- Top cover, in full view, of a toy quadcopter that crashes often; 100,000 a year.
- Datum: top face of the circuit board, at its centre. Board outline: 9 mm pods 22.5 mm out on the diagonals, concave sides of 14.5 mm radius, waist 19.6 mm.
- In each pod a 6.0 mm motor can rises 2.9 mm, with a 2.2 mm nose 0.8 mm higher. The cover must stop it lifting.
- Propeller hubs start at 5.1 mm; a 0.5 mm prying fork must fit beneath. Blades sweep 30 mm circles, down to 5.4 mm.
- Thread-forming 1.2 mm screws come up 15.3 mm out and project 2.4 mm.
- Lower shell: a springy bar round each pod tip, 4.7 mm from the motor axis, underside at 1.2 mm.
- Charge socket, 4.0 wide × 2.9 high × 4.25 mm long, its mouth 9.3 mm behind centre; the plug enters from the rear.
- Aerial beads near the centre are 2.4 mm high.

ABS takes a polished surface and holds a formed thread, and the volume pays for an injection mould. The wall is about 1 mm.

The crown rises 5.2 mm at the middle, inside the circle that the blade tips leave free. Inside, it leaves 4.2 mm above the board, which clears the 2.4 mm aerial beads.

Each pod cap stops 0.2 mm above its can and has a 3.2 mm hole for the nose. Its lip ends at 4.5 mm, which leaves 0.6 mm under the hub for the fork.

A lug at each pod tip reaches 5.1 mm from the motor axis, so it catches the bar by 0.4 mm. A 30° ramp leads it in, and its top at 1.0 mm leaves 0.2 mm of play.

Screws bite in 3.0 mm bosses with 0.95 mm pilots, 2.9 mm deep. Ribs tie the bosses to both arm walls.

The socket sits in a hump, in a tunnel open below and behind, so the mould needs no slide. Its side walls are only 0.5 mm, the thinnest place to watch.

The part in CadQuery (millimetres):

```python
"""Canopy. Upper shell; z = 0 is the face that bears on the board."""

import math
import cadquery as cq

ARM = 22.5  # from the middle to each rotor axis
ARM_ANGLES = (135, 45, 315, 225)  # front left, front right, rear right, rear left
WAIST = 19.6
SIDE_R = 14.5  # concave sides
POD_D = 9.0
BLEND_R = 1.5  # between side and pod
DRAFT = 0.6
SHUT_OFF = 3  # draft of the faces on which the halves of a mould close
LEAD_IN = 0.3  # at the mouths of bores
SWELL = 0.2  # the domes start this far outside the plan and are trimmed to it, which leaves a land at the seam
RIM = 0.8  # least height of that land
BOARD_Z = 12.7  # underside of the board above the feet
BOARD_T = 0.8
SEAM_Z = BOARD_Z + BOARD_T
MOTOR_Z = 16.4  # front face of the cans
CROWN = (5.4, 3.8, -SWELL)
CROWN_ROOM = (4.3, 3.1, 0.85)  # leaves a wall of 1 mm
CAP_D = 8.2  # pod cap, above its foot
CAP_ROUND = 0.5
CAP_DISH_D, CAP_LIP = 6.6, 0.3  # a low lip rings each cap's top
CAP_HOLE = 3.2
CAP_BLEND = 0.7  # where an arm runs into its cap
CAP_T = 1.1  # its top
CAP_BORE, CAP_PLAY = 6.2, 0.2  # room round the can and over it
CAP_H = MOTOR_Z - SEAM_Z + CAP_PLAY + CAP_T
HUMP_W, HUMP_L, HUMP_H, HUMP_ROUND = 5.3, 6.0, 4.1, 0.4  # over the charge socket
HUMP_OUT = 0.25  # its foot stands this far proud of the waist
HUMP_RISE = 5  # degrees by which its roof climbs into the crown
LUG_R, LUG_H, LUG_SPAN = 5.1, 1.0, 40  # catch at each pod's tip, 0.4 under the hoop's bar
LUG_RAMP = 0.7  # height of its 30 degree lead-in
SCREW_AT = 15.3  # along each arm
PILOT_D = 0.95
PILOT_DEPTH = 2.9
BOSS_D, BOSS_RIB = 3.0, 1.2  # the canopy's boss, and the rib that ties it to both walls
HOOP_RI = 4.7
SOCKET_W = 4.0
SOCKET_L = 4.25
SOCKET_H = 2.9
SOCKET_Y = -9.3  # its mouth
SOCKET_PLAY = 0.15
SLOPE = math.tan(math.radians(DRAFT))


def on_arms(distance):
    """A place on each arm, with x pointing outward."""
    return [cq.Location((0, 0, 0), (0, 0, 1), angle) * cq.Location((distance, 0, 0)) for angle in ARM_ANGLES]


def patterned(part, distance):
    """A copy of the part on each arm."""
    return cq.Workplane().pushPoints(on_arms(distance)).eachpoint(lambda place: part.val().moved(place))


def plan():
    """Four concave sides that blend into four round pods."""
    return (
        cq.Sketch()
        .rect(ARM * math.sqrt(2), ARM * math.sqrt(2))
        .parray(WAIST / 2 + SIDE_R, 0, 360, 4)
        .circle(SIDE_R, mode="s")
        .reset()
        .push(on_arms(ARM))
        .circle(POD_D / 2)
        .reset()
        .clean()
        .vertices()
        .filter(lambda v: math.hypot(v.X, v.Y) < ARM)
        .fillet(BLEND_R)
        .reset()
    )


def dome(height, soft, inset, way=1):
    """A pillow that rises (way 1) or hangs (way -1) from the four concave sides and runs out into half-round arms.
    One eighth is lofted through ribs from rim to ridge, then mirrored and patterned; the arms end inside the pods."""
    centres = [cq.Vector(x, y, 0) * (WAIST / 2 + SIDE_R) for x, y in ((1, 0), (0, 1), (-1, 0), (0, -1))]
    radius, along, end = SIDE_R + inset, cq.Vector(1, 1, 0).normalized(), ARM - 2
    sweep_angle = math.pi / 4 + math.asin((end - centres[1].dot(along)) / radius)

    def lifted(p):
        fullness = math.prod(math.tanh(max((p - c).Length - radius, 0) / soft) for c in centres)
        return cq.Vector(p.x, p.y, way * (height * math.sqrt(round(fullness, 9)) - 0.05))

    ribs, sections = [], []
    for share in (k / 8 for k in range(9)):
        rim = centres[1] + cq.Vector(math.sin(share * sweep_angle), -math.cos(share * sweep_angle), 0) * radius
        ridge = along * (end * share)
        points = [lifted(ridge + (rim - ridge) * math.cos(k * math.pi / 16)) for k in range(9)]
        below = cq.Vector(ridge.x, ridge.y, -way * 0.05)
        rib = cq.Edge.makeSpline(points, parameters=list(range(9)))
        ribs.append(rib)
        sections.append(
            cq.Wire.assembleEdges([rib, cq.Edge.makeLine(points[-1], below), cq.Edge.makeLine(below, points[0])])
        )
    on_skin = cq.Vertex.makeVertex(*ribs[4].positionAt(0.5).toTuple())
    eighth = min(cq.Solid.makeLoft(sections).Faces(), key=lambda face: face.distance(on_skin))
    other = eighth.mirror((1, -1, 0))
    mirrored = ribs[-1].mirror((1, -1, 0))
    foot_line = cq.Edge.makeLine(ribs[-1].startPoint(), mirrored.startPoint())
    tip = cq.Face.makeFromWires(cq.Wire.assembleEdges([ribs[-1], mirrored, foot_line]))
    faces = [face.rotate((0, 0, 0), (0, 0, 1), 90 * k) for k in range(4) for face in (eighth, other, tip)]
    seam = [
        edge
        for face in faces
        for edge in face.Edges()
        if all(abs(v.Z + way * 0.05) < 1e-4 for v in edge.Vertices())
    ]
    base = cq.Face.makeFromWires(cq.Wire.assembleEdges(seam))
    return cq.Workplane(obj=cq.Solid.makeSolid(cq.Shell.makeShell([*faces, base])).fix())


def turned(profile, span=360, rounds=()):
    """A profile of (radius, z) turned about z, centred on +x; rounds: (corner number, radius)."""
    section = cq.Sketch().face(cq.Wire.makePolygon([cq.Vector(r, z, 0) for r, z in profile], close=True))
    for corner, radius in rounds:
        nearest = cq.selectors.NearestToPointSelector((*profile[corner], 0))
        section = section.vertices(nearest).fillet(radius).reset()
    return (
        cq.Workplane("XZ")
        .placeSketch(section)
        .revolve(span, (0, 0, 0), (0, 1, 0))
        .rotate((0, 0, 0), (0, 0, 1), -span / 2)
    )


def cap_bore():
    """Room for a can in the canopy."""
    r, top = CAP_BORE / 2, CAP_H - CAP_T
    return turned([(0, -1), (r + LEAD_IN, -1), (r + LEAD_IN, 0), (r + top * SLOPE, LEAD_IN), (r, top), (0, top)], rounds=[(4, 0.3)])


def socket_tunnel():
    """Room for the charge socket, open to the rear."""
    depth, length = SOCKET_H + 1, SOCKET_L + 2
    spread = 2 * depth * SLOPE
    return (
        cq.Workplane(origin=(0, SOCKET_Y + SOCKET_L + 0.3 - length / 2, SOCKET_PLAY - 1))
        .rect(SOCKET_W + 2 * SOCKET_PLAY + spread, length + spread)
        .extrude(depth, taper=DRAFT)
    )


def hump_side():
    """The hump seen from the side: its rear face leans forward and its roof climbs into the crown."""
    lean, climb = math.tan(math.radians(SHUT_OFF)), math.tan(math.radians(HUMP_RISE))
    rear = -WAIST / 2 - HUMP_OUT
    top = (HUMP_H - HUMP_OUT * climb) / (1 - lean * climb)
    return (
        cq.Workplane("YZ")
        .polyline([(rear, 0), (rear + top * lean, top), (0, HUMP_H + climb * WAIST / 2), (0, 0)])
        .close()
        .extrude(HUMP_W, both=True)
    )


foot, cap, lip = POD_D / 2, CAP_D / 2, CAP_H + CAP_LIP
pod_cap = turned([(0, 0), (foot + SWELL, 0), (foot + SWELL, RIM + 0.05), (cap + 0.05, RIM + 0.7), (cap - 0.05, lip), (CAP_DISH_D / 2, lip), (CAP_DISH_D / 2 - 0.1, CAP_H), (0, CAP_H)],
                 rounds=[(3, 0.6), (4, CAP_ROUND)])
lug = turned([(foot - 0.4, 0), (HOOP_RI, 0), (LUG_R, LUG_RAMP), (LUG_R, LUG_H), (foot - 0.4, LUG_H)], LUG_SPAN)
pilot = turned([(0, 0), (PILOT_D / 2 + 0.2, 0), (PILOT_D / 2, 0.2), (PILOT_D / 2, PILOT_DEPTH), (0, PILOT_DEPTH)])  # with a lead-in

# screw bosses and their ribs
bosses = (
    cq.Workplane(origin=(0, 0, -0.1))
    .pushPoints(on_arms(SCREW_AT))
    .circle(BOSS_D / 2)
    .extrude(CAP_H, taper=-DRAFT)
    .pushPoints(on_arms(SCREW_AT))
    .rect(BOSS_RIB, POD_D)
    .extrude(CAP_H, taper=-DRAFT)
)
room = dome(*CROWN_ROOM).cut(bosses)

hump = (
    cq.Workplane(origin=(0, -WAIST / 2 - HUMP_OUT + HUMP_L / 2, 0))
    .rect(HUMP_W + 0.1, HUMP_L + 2 * HUMP_OUT)
    .extrude(2 * HUMP_H, taper=DRAFT)
    .intersect(hump_side())
    .faces(">Z")
    .edges("<X or >X")
    .fillet(HUMP_ROUND)
)


def meets_cap(edge):
    """Whether an edge lies where an arm runs into its cap."""
    middle = edge.positionAt(0.5)
    pods = [cq.Vector(*place.toTuple()[0]) for place in on_arms(ARM)]
    return edge.geomType() == "BSPLINE" and middle.z > 0.1 and min((middle - pod).Length for pod in pods) < foot + 1.5


canopy = (
    dome(*CROWN)
    .union(patterned(pod_cap, ARM))
    .edges()
    .filter(meets_cap)
    .fillet(CAP_BLEND)
    .union(cq.Workplane().circle(ARM).extrude(RIM))
    .intersect(cq.Workplane().placeSketch(plan()).extrude(2 * CAP_H))
    .union(hump)
    .union(patterned(lug, ARM))
    .cut(room)
    .cut(socket_tunnel())
    .cut(patterned(cap_bore(), ARM))
    .cut(cq.Workplane().pushPoints(on_arms(ARM)).circle(CAP_HOLE / 2).extrude(2 * CAP_H))
    .cut(patterned(pilot, SCREW_AT))
)

result = canopy
```
